A white light band runs up the left side of a driverless sweeper so that people see it coming. This part covers and spreads its light. Positions are given forward of the rear axle and above the ground, as seen from the side.
- Under it lies a flexible LED sheet, 1.2 mm thick, 12 W, with 0.15 mm of tape on each face. It follows the body's curved skin.
- The sheet rises toward the rear at 23.4° and is about 56 mm wide. Its lower edge runs from about 900/620 to about 300/880.
- In front, an amber cover of the same width begins across a 2 mm gap that leans 10.3° from upright.
- The cover must overlap the sheet all round.
- It meets sun, pressure washing and knocks from gates and walls.
- 300 a year.

Knocks decide the material: polycarbonate survives blows that would crack acrylic. White sheet spreads the light of the separate LEDs. Plain polycarbonate yellows and turns brittle in the sun, so the sheet must have a UV-protected face, and is formed with that face outward.

The band is about 665 mm long and bends with the body both lengthwise and over the shoulder, so flat strip would not lie down on it. Vacuum forming gives the curve from a simple tool, and a router trims the outline.

The inner face stands 1.5 mm off the skin, exactly the LED sheet and its two layers of tape. The wall is 2 mm, so the cover stands only 3.5 mm proud and offers little edge to catch on.

It is 60 mm wide and overlaps the sheet by 2 mm all round. The front end is cut parallel to the amber cover's gap. The rear end is square to the band, and its upper corner has a 24 mm radius. There are no screw holes, since the tape holds the part over its whole length.

CAD program (build123d, mm):

```python
"""Side band left, drawn where it sits on the sweeper. x: to its left, -y: ahead, z: up; origin on the floor under the rear axle. The brief's 900/620 is y = -900, z = 620."""

import math
from functools import cache
from build123d import *

def tan(angle):
    return math.tan(math.radians(angle))


def polar(length, angle):
    return length * math.cos(math.radians(angle)), length * math.sin(math.radians(angle))


ROW = 50  # the rows below stand at this step: heights from z = 0, lengths from y = NOSE_ROW
NOSE_ROW = -1200
HALF_WIDTH = (441, 443, 446, 450, 453, 455, 455, 455, 455, 455, 452, 448, 442, 434, 425, 416, 406, 395, 383, 370, 356, 341, 325)
FRONT_LINE = (-1125,) * 9 + (-1120, -1110, -1101, -1088, -1071, -1051, -1027, -999, -968, -934, -897, -858, -817, -774)
REAR_LINE = (340, 340, 340, 341, 343, 346, 348, 348, 348, 348, 348, 346, 342, 338, 335, 331, 326, 320, 312, 302, 290, 276, 260)
ROOF_LINE = (960, 969, 978, 986, 994, 1001, 1008, 1014, 1019, 1024, 1028, 1031, 1033, 1035, 1036, 1037, 1038, 1038, 1038, 1038, 1037, 1035, 1033, 1030, 1026, 1021, 1016, 1011, 1005, 999, 992, 985, 977)
CHIN_LINE = (258, 258, 258, 258, 258, 258, 257, 243, 216, 166, 116, 76, 36, 0, -20, -20, -20)  # the edge that rolls under
WAIST_Y, WAIST_R_FRONT, WAIST_R_REAR = -520, 5000, 5800  # the flanks are barrelled in plan
CROWN_R_FRONT, CROWN_R_REAR, CROWN_R_ROOF = 1900, 2600, 1450
CORNER_FRONT, CORNER_REAR, CORNER_ROOF = (125, 160), (85, 140), 115  # how far the rounding reaches: across, along; down
CORNER_FULLNESS = 2.4
CHIN_TUCK, CHIN_REACH = 28, 60
HAUNCH_Y, HAUNCH_Z, HAUNCH_A, HAUNCH_B, HAUNCH_STEP, HAUNCH_BLEND = 340, -100, 785, 705, 10, 42  # the raised rear quarter
ARCH_R = 173
FLARE_R = 246
FLARE_STEP = 8
LENS_T = 2
SEAM = 2
BOND = 0.15
LED_T = 1.2
LENS_GAP = LED_T + 2 * BOND
BAND_SLOPE, BAND_TOP, BAND_FOOT = 23.4, 1072, 1007  # the light band's edges, by their heights over the rear axle
BAND_WIDTH = (BAND_TOP - BAND_FOOT) * math.cos(math.radians(BAND_SLOPE))
BAND_END_Y = -294
TAIL_SEAM_Y = 187
FASCIA_SEAM_Y, FASCIA_SEAM_LEAN, CHIN_Z = -969, 10.3, 260
SILL_Z = 79
WALL_X = 312
WHEEL_R = 146


def along(row, at):
    """The fair curve that a row of sizes steers."""
    s = min(max(at / ROW, 1), len(row) - 2.000001)
    k, t = int(s), s % 1
    a, b, c, d = row[k - 1:k + 3]
    return (a * (1 - t) ** 3 + b * (3 * t ** 3 - 6 * t * t + 4) + c * (3 * t * (1 + t - t * t) + 1) + d * t ** 3) / 6


def ease(t):
    t = min(max(t, 0), 1)
    return t * t * (3 - 2 * t)


def outside(x, y, z):
    """Over 0 outside the body, under 0 inside: flanks, nose, tail and roof, rounded into each other."""
    tuck = CHIN_TUCK * ease((along(CHIN_LINE, y - NOSE_ROW) - z) / CHIN_REACH + 0.5)
    haunch = (abs((y - HAUNCH_Y) / HAUNCH_A) ** 2.4 + abs((z - HAUNCH_Z) / HAUNCH_B) ** 2.4) ** (1 / 2.4)
    relief = HAUNCH_STEP * ease((1 - haunch) * HAUNCH_B / HAUNCH_BLEND + 1)
    relief += FLARE_STEP * ease((FLARE_R - math.hypot(y, z - WHEEL_R)) / (FLARE_R - ARCH_R))
    barrel = (y - WAIST_Y) ** 2 / (2 * (WAIST_R_FRONT if y < WAIST_Y else WAIST_R_REAR))
    across = CORNER_FRONT[0] + (CORNER_REAR[0] - CORNER_FRONT[0]) * ease((y - WAIST_Y) / 900)
    faces = ((abs(x) - along(HALF_WIDTH, z) + barrel - relief + tuck) / across,
             (along(FRONT_LINE, z) + x * x / (2 * CROWN_R_FRONT) + tuck - y) / CORNER_FRONT[1],
             (y - along(REAR_LINE, z) + x * x / (2 * CROWN_R_REAR)) / CORNER_REAR[1],
             (z - along(ROOF_LINE, y - NOSE_ROW) + x * x / (2 * CROWN_R_ROOF)) / CORNER_ROOF)
    return sum(max(1 + f, 0) ** CORNER_FULLNESS for f in faces) ** (1 / CORNER_FULLNESS) - 1


def on_skin(start, way, reach=900):
    """Where a line from inside leaves the body, and the outward normal there."""
    (x, y, z), (u, v, w), near, far = start, Vector(way).normalized(), 0, reach
    for _ in range(21):
        s = (near + far) / 2
        near, far = (near, s) if outside(x + u * s, y + v * s, z + w * s) > 0 else (s, far)
    x, y, z = x + u * s, y + v * s, z + w * s
    return Vector(x, y, z), Vector(*(outside(x + a, y + b, z + c) - outside(x - a, y - b, z - c) for a, b, c in ((0.1, 0, 0), (0, 0.1, 0), (0, 0, 0.1)))).normalized()


def on_side(y, z, side=1):
    return on_skin((0, y, z), (side, 0, 0))


@cache
def side_rows():
    rows = []
    for z in range(SILL_Z - 21, 950, 14):
        front = -1000 + 520 * max((z - 610) / 340, 0) ** 2
        rows.append([on_side(front + (TAIL_SEAM_Y + 48 - front) * k / 80, z) for k in range(81)])
    return rows


@cache
def side_wall(outer, inner=None, relief=0.0):
    """The left side between two depths under the skin, negative ones outside it; without the second, solid. relief sinks its face toward the front and rear ends, and stays 0 for this part."""
    def rows(depth, sunk=0.0):
        ends = [[p - Vector(depth / n.X, 0, 0) for p, n in side_rows()[k]] for k in (0, -1)]
        lips = lambda p: ease((fascia_seam(p.Z, 70)[0] - p.Y) / 60) + ease((p.Y - TAIL_SEAM_Y + 60) / 50)
        return [ends[0], *([p - n * (depth + sunk * lips(p)) for p, n in row] for row in side_rows()[1:-1]), ends[1]]

    back = rows(inner) if inner is not None else [[Vector(WALL_X - 100, p.Y, p.Z) for p in row] for row in rows(outer)]
    spline = lambda row: Edge.make_spline(row, parameters=list(range(len(row))))
    return Solid.make_loft([Wire([spline(a), Edge.make_line(a[-1], b[-1]), spline(b[::-1]), Edge.make_line(b[0], a[0])]) for a, b in zip(rows(outer, relief), back)])


def outline(corners):
    """A flat face from corners (u, v) or (u, v, radius)."""
    face = Face(Wire.make_polygon([c[:2] for c in corners]))
    for corner in corners:
        if len(corner) > 2 and corner[2]:
            face = face.fillet_2d(corner[2], [face.vertices().sort_by_distance((*corner[:2], 0))[0]])
    return face if face.normal_at().Z > 0 else -face


def through(plane, sketch, start, end):
    """The prism of a flat shape, from start to end along the plane's normal."""
    return Solid.extrude(plane.offset(start) * sketch.face(), plane.z_dir * (end - start))


def band_z(y, edge=BAND_TOP):
    return edge + y * tan(BAND_SLOPE)


def fascia_seam(z, gap=0.0):
    return FASCIA_SEAM_Y + gap + (z - CHIN_Z) * tan(FASCIA_SEAM_LEAN), z


def band_meets_seam(edge, gap=0.0):
    return fascia_seam((band_z(FASCIA_SEAM_Y + gap - CHIN_Z * tan(FASCIA_SEAM_LEAN), edge)) / (1 - tan(BAND_SLOPE) * tan(FASCIA_SEAM_LEAN)), gap)


def band_end():
    """The two corners at the rear end of the light band."""
    back, up = polar(BAND_WIDTH, 90 + BAND_SLOPE)
    return (BAND_END_Y + back, band_z(BAND_END_Y, BAND_FOOT) + up, 24), (BAND_END_Y, band_z(BAND_END_Y, BAND_FOOT))


def drilled(holes):
    """Cutters for holes (place, diameter) through a shell."""
    return [place * Solid.make_cylinder(d / 2, 24, Plane.XY.offset(-14)) for place, d in holes]


def trimmed(wall, keep, holes=(), windows=()):
    """A formed wall, trimmed to a prism, with its windows and holes."""
    with BuildPart() as shell:
        add(wall)
        add(keep, mode=Mode.INTERSECT)
        if holes or windows:
            add([*windows, *drilled(holes)], mode=Mode.SUBTRACT)
    return shell.part


def from_side(corners, start=-500, end=500):
    return through(Plane.YZ, outline(corners) if isinstance(corners, list) else corners, start, end)


def side_band_outline():
    return outline([band_meets_seam(BAND_FOOT, SEAM / 2), band_meets_seam(BAND_TOP, SEAM / 2), *band_end()])


@cache
def make_side_band_left():
    return trimmed(side_wall(-LENS_GAP - LENS_T, -LENS_GAP), from_side(side_band_outline(), 0))


result = make_side_band_left()
```
